This piece carries a robot wrist's bend joint on its roll joint. Datum: where the axes cross; x forward on the roll axis, y along the bend axis.

- Roll reducer's output: face at x = -235, 176 mm across, 110 mm recess 4 deep, 12 M10 screws on 150 mm, 6 mm dowel.
- Bend reducer's output: face at y = 60, 150 mm across, 94 mm spigot 8 long, nine M10 screws on 124 mm, 6 mm dowel.
- Bearing cartridge: face at y = -58, 55 mm nose reaching y = -40, four M6 screws on 67 mm.
- Two 55 × 90 × 18 bearings on the roll axis, front shoulder at x = -50 ± 0.03. Mitre gears up to 79 mm across mesh at the datum; one enters from behind.

A fork swings ±130° round it: inner faces at y = -62 and 63, its bridge 88 mm from the bend axis and, fully bent, 60 mm from the roll axis. Worst load: 6.4 kN across the roll axis at x = 673. Greased inside. 300 a year.

The fork's bridge limits the neck to a radius of 60 mm, and the bearings inside need a 90 mm bore. I make the neck 112 mm across, which leaves an 11 mm wall and 4 mm to the bridge. At the neck's rear end the load gives 6.4 × 0.876 = 5.6 kN m on 80 cm³, or 70 MPa. Ductile iron carries that easily, and is more than twice as stiff as aluminium where the neck can't grow.

The body is sand cast over one T-shaped core, which forms the crossing rooms for the mitre gears. The core's neck is 83 mm, so the 79 mm gear passes from behind.

The neck is turned in line with a short spigot that centres the roll reducer, and the ±0.03 shoulder is cut from the same end. The bend side is bored 94 mm for the reducer's spigot. Two small reamed holes take a gauge for setting the axes to zero.

The part in build123d (millimetres):

```python
"""Wrist body."""

import math
from functools import cache
from typing import NamedTuple
from build123d import *

X, Y, Z = Vector(1, 0, 0), Vector(0, 1, 0), Vector(0, 0, 1)
PITCH = {3: 0.5, 4: 0.7, 5: 0.8, 6: 1, 8: 1.25, 10: 1.5, 12: 1.75, 16: 2, 18: 1.5, 20: 2.5, 22: 1.5}
PLAY = 0.04  # off the shaft, in a slip fit


def side(normal, x=0, y=0, z=0):
    """The plane through a point that looks along a main axis."""
    return Plane((x, y, z), x_dir=Y if normal.X else X, z_dir=normal)


def polar(r, angle):
    return r * math.cos(math.radians(angle)), r * math.sin(math.radians(angle))


def ring(pcd, count, start=None):
    """A bolt circle; it straddles the axes unless it has a start."""
    return [polar(pcd / 2, (180 / count if start is None else start) + 360 * k / count) for k in range(count)]


def clusters(pcd, each, step):
    """Three groups of holes, between the crankshafts of a cycloidal reducer."""
    return [polar(pcd / 2, 120 * k + step * (j - (each - 1) / 2)) for k in range(3) for j in range(each)]


def corners(u, v):
    return [(u, v), (-u, v), (-u, -v), (u, -v)]


POINT, JIG_POINT = (math.tan(math.radians(angle)) for angle in (20, 31))  # height of a drill's point over its radius: carbide, and the twist drills of the jigs


class Seat(NamedTuple):
    """A round machined face or bore. The plane is its floor; it starts from a cored hole, and may have a lead-in at its mouth."""
    plane: Plane
    d: float
    height: float
    hole: float = 0
    mouth: float = 0


class Flat(NamedTuple):
    """A milled rectangle with round corners. The plane is its floor."""
    plane: Plane
    length: float
    width: float
    height: float
    r: float = 11


class Track(NamedTuple):
    """A milled piece of a ring with round corners, to an angle on both sides of the x axis. The plane is its floor."""
    plane: Plane
    inner: float
    outer: float
    angle: float
    height: float
    r: float = 10


class Holes(NamedTuple):
    """Holes that are drilled, tapped, reamed, or reamed to their floor for a gauge, down from the plane; spot is (d, height) of a counterbore whose floor is the plane."""
    plane: Plane
    points: list
    d: float
    depth: float
    kind: str = "drill"
    spot: tuple = ()
    over: float = 0  # metal that stands above the plane
    point: float = POINT

    @property
    def drill(self):
        return {"tap": round((self.d - PITCH.get(self.d, 0)) * 10 + 0.01) / 10, "ream": self.d - 0.2}.get(self.kind, self.d)

    @property
    def drilled(self):
        return self.depth + {"tap": math.ceil(2.5 * PITCH.get(self.d, 0)), "ream": 2}.get(self.kind, 0)


LEAD = 0.8  # lead-in of seats


def section_of(points):
    """(d, z) or (d, z, chamfer) corners as (r, z) points."""
    out = []
    for before, corner, after in zip(points[-1:] + points[:-1], points, points[1:] + points[:1]):
        here = Vector(corner[0] / 2, corner[1])
        if len(corner) == 2:
            out.append((here.X, here.Y))
            continue
        for other in (before, after):
            cut = here + (Vector(other[0] / 2, other[1]) - here).normalized() * corner[2]
            out.append((cut.X, cut.Y))
    return out


def spun(points, plane=Plane.XY, mode=Mode.ADD):
    """Revolves a section about the plane's normal."""
    with BuildSketch(Plane(plane.origin, x_dir=plane.x_dir, z_dir=-plane.y_dir)) as cut:
        Polygon(*section_of(points), align=None)
    return revolve(cut.sketch, Axis(plane.origin, plane.z_dir), mode=mode)


def outline(plane, points, r=0):
    """A polygon with round corners."""
    area = sum(a[0] * b[1] - a[1] * b[0] for a, b in zip(points, points[1:] + points[:1]))
    with BuildSketch(plane) as shape:
        Polygon(*(points if area > 0 else points[::-1]), align=None)
        if r:
            fillet(shape.vertices(), r)
    return shape.sketch


def panel(plane, length, width, r=0, at=(0, 0)):
    return outline(plane, [(at[0] + u, at[1] + v) for u, v in corners(length / 2, width / 2)], r)


def slot(plane, length, width, angle=0):
    with BuildSketch(plane) as shape:
        SlotOverall(length, width, rotation=angle)
    return shape.sketch


def sector(plane, inner, outer, angle, r=0):
    """A piece of a ring, to an angle on both sides of the x axis, with round corners."""
    with BuildSketch(plane) as shape:
        with BuildLine():
            ThreePointArc(polar(outer, -angle), (outer, 0), polar(outer, angle))
            Line(polar(outer, angle), polar(inner, angle))
            ThreePointArc(polar(inner, angle), (inner, 0), polar(inner, -angle))
            Line(polar(inner, -angle), polar(outer, -angle))
        make_face()
        if r:
            fillet(shape.vertices(), r)
    return shape.sketch


def spots(plane, points):
    return [Location(plane) * Pos(u, v) for u, v in points]


def cutter(feature):
    """What a machined feature takes away."""
    with BuildPart() as tool:
        if isinstance(feature, Flat):
            size = Plane.XY, feature.length, feature.width
            extrude(panel(*size, feature.r) if feature.width > 2 * feature.r else slot(*size), feature.height)
        elif isinstance(feature, Track):
            extrude(sector(Plane.XY, feature.inner, feature.outer, feature.angle, feature.r), feature.height)
        elif isinstance(feature, Seat):
            d, top, mouth = feature.d, feature.height, feature.mouth
            wall = [(d, mouth - LEAD), (d + 2 * LEAD + 0.4, mouth + 0.2), (d, mouth + 0.2)] if mouth else []
            spun([(feature.hole, 0), (d, 0), *wall, (d, top), (feature.hole, top)])
        else:
            d, drill, deep = feature.d, feature.drill, feature.drilled
            head = [(0, feature.spot[1]), (feature.spot[0], feature.spot[1]), (feature.spot[0], 0), (d, 0)] if feature.spot else [(0, feature.over), (d, feature.over)]
            step = [(d, -feature.depth), (drill, -feature.depth)] if drill < d else []
            spun([*head, *step, (drill, -deep), (0, -deep - drill / 2 * feature.point)])
    return tool.part


def machine(features):
    """Cuts the features from the part that is being built."""
    tools = [(cutter(f), spots(f.plane, getattr(f, "points", [(0, 0)])), isinstance(f, Holes)) for f in features]
    for holes in (False, True):
        if cuts := [place * tool for tool, places, drilled in tools if drilled == holes for place in places]:
            add(cuts, mode=Mode.SUBTRACT)


class Reducer(NamedTuple):
    ratio: float
    length: float
    carrier: float
    pilot: float
    flange_d: float
    flange: tuple  # from, to
    case_points: list
    case_screw: int
    out_points: list
    out_screw: int
    dowel: tuple  # d, place
    input_d: float
    seal_at: float  # of the O-ring on the pilot
    face_ring: float  # bore of the O-ring in the output face: inside the screws, or outside them where they pass through the carrier


REDUCERS = {
    1: Reducer(35.61, 101, 330, 380, 440, (25, 75), ring(410, 16), 12, ring(275, 12), 16, (10, (137.5, 0)), 136, 88, 236),
    2: Reducer(201, 170, 290, 345, 395, (54, 110), ring(370, 16), 12, clusters(240, 4, 20), 16, (10, (-120, 0)), 56, 125, 200),
    3: Reducer(192.75, 131, 232, 276, 321, (35, 74), ring(297, 16), 10, clusters(170, 4, 22), 16, (10, (-85, 0)), 56, 88, 136),
    4: Reducer(45, 96, 176, 196, 250, (5, 86), ring(224, 12), 10, ring(150, 12), 10, (6, (75, 0)), 76, 91, 164),
    5: Reducer(59, 80, 150, 182, 221, (32, 74), ring(201, 12), 8, clusters(124, 3, 22), 10, (6, polar(62, 60)), 36, 22, 138),
    6: Reducer(53, 62, 124, 150, 183, (16, 41), ring(167, 12), 8, ring(100, 12), 8, (6, (50, 0)), 36, 50, 70),
}
J1, J2, J3, J4, J5, J6 = REDUCERS.values()
OUTPUT_RECESS = {4: 110, 6: 50}  # centring bores of the carriers
RECESS_DEPTH = 4
J5_SPIGOT = (94, 8)  # d and length: it centres the J5 carrier in the wrist body
ZERO_HOLE = (6, 6)  # d and depth


def zero_hole(plane):
    """One of a pair of reamed holes, on the two links of an axis. At the axis' zero they are parallel, and take a setting gauge with two pins."""
    return Holes(plane, [(0, 0)], *ZERO_HOLE, "gauge", over=2, point=JIG_POINT)


J4_OUTPUT = -235  # from the wrist centre
SHAFT_BEARING = (55, 90, 18)
J5_OUTPUT, TRUNNION_FACE, NECK_D, NECK_FLANGE = 60, -58, 112, J4_OUTPUT + 20
NECK_BEARINGS = -50  # front of the two 6011
NOSE_D = 55
CARTRIDGE_POINTS = ring(67, 4)
WRIST_TURNING = [
    Seat(side(-X, J4_OUTPUT - RECESS_DEPTH + 0.5), 130, 8, 76),
    Seat(side(-X, J4_OUTPUT), J4.carrier + 4, 12, OUTPUT_RECESS[4] - PLAY),
    Seat(side(-X, NECK_BEARINGS), SHAFT_BEARING[1], 195, 76, NECK_BEARINGS - J4_OUTPUT + RECESS_DEPTH - 0.5),
]
WRIST_WORK = [
    Holes(side(-X, J4_OUTPUT), J4.out_points, J4.out_screw, 26, "tap"),
    Holes(side(-X, J4_OUTPUT), [J4.dowel[1]], J4.dowel[0], 9, "ream"),
    Seat(side(Y, y=J5_OUTPUT - 2), 180, 11, J5.carrier + 6),
    Seat(side(Y, y=J5_OUTPUT), J5.carrier + 8, 9, 76),
    Seat(side(Y, y=J5_OUTPUT - J5_SPIGOT[1] - 1), J5_SPIGOT[0], J5_SPIGOT[1] + 2, 76, J5_SPIGOT[1] + 1),
    Holes(side(Y, y=J5_OUTPUT), J5.out_points, J5.out_screw, 19, "tap"),
    Holes(side(Y, y=J5_OUTPUT), [J5.dowel[1]], J5.dowel[0], 9, "ream"),
    Seat(side(-Y, y=TRUNNION_FACE), 112, 8, 40),
    Seat(side(-Y, y=-30), NOSE_D, 29, 40, -30 - TRUNNION_FACE),
    Holes(side(-Y, y=TRUNNION_FACE), CARTRIDGE_POINTS, 6, 12, "tap"),
]
WRIST_ZEROS = [zero_hole(side(Z, J4_OUTPUT + 9, 0, J4.carrier / 2)), zero_hole(side(Z, 0, 40, 80))]


@cache
def wrist_outside():
    with BuildPart() as wrist:
        spun([(0, J4_OUTPUT - 10), (J4.carrier, J4_OUTPUT - 6), (J4.carrier, NECK_FLANGE - 1, 2), (NECK_D + 14, NECK_FLANGE + 1), (NECK_D, NECK_FLANGE + 12), (NECK_D, -44), (NECK_D - 24, -10), (0, -10)], side(X))
        spun([(0, TRUNNION_FACE - 6), (96, TRUNNION_FACE - 4), (102, -14), (128, 14), (160, 30), (160, J5_OUTPUT + 3), (0, J5_OUTPUT + 6)], side(Y))
    return wrist.part


@cache
def wrist_room():
    with BuildPart() as room:
        spun([(0, J4_OUTPUT - 11), (83, J4_OUTPUT - 11), (83, -26), (60, -16), (0, -16)], side(X))
        spun([(0, TRUNNION_FACE - 7), (NOSE_D - 7, TRUNNION_FACE - 7), (NOSE_D - 7, -36), (64, -34), (64, 12), (86, 24), (86, J5_OUTPUT + 7), (0, J5_OUTPUT + 7)], side(Y))
    return room.part


with BuildPart() as wrist:
    add(wrist_outside())
    add(wrist_room(), mode=Mode.SUBTRACT)
    machine(WRIST_TURNING + WRIST_WORK + WRIST_ZEROS)

result = wrist.part
```
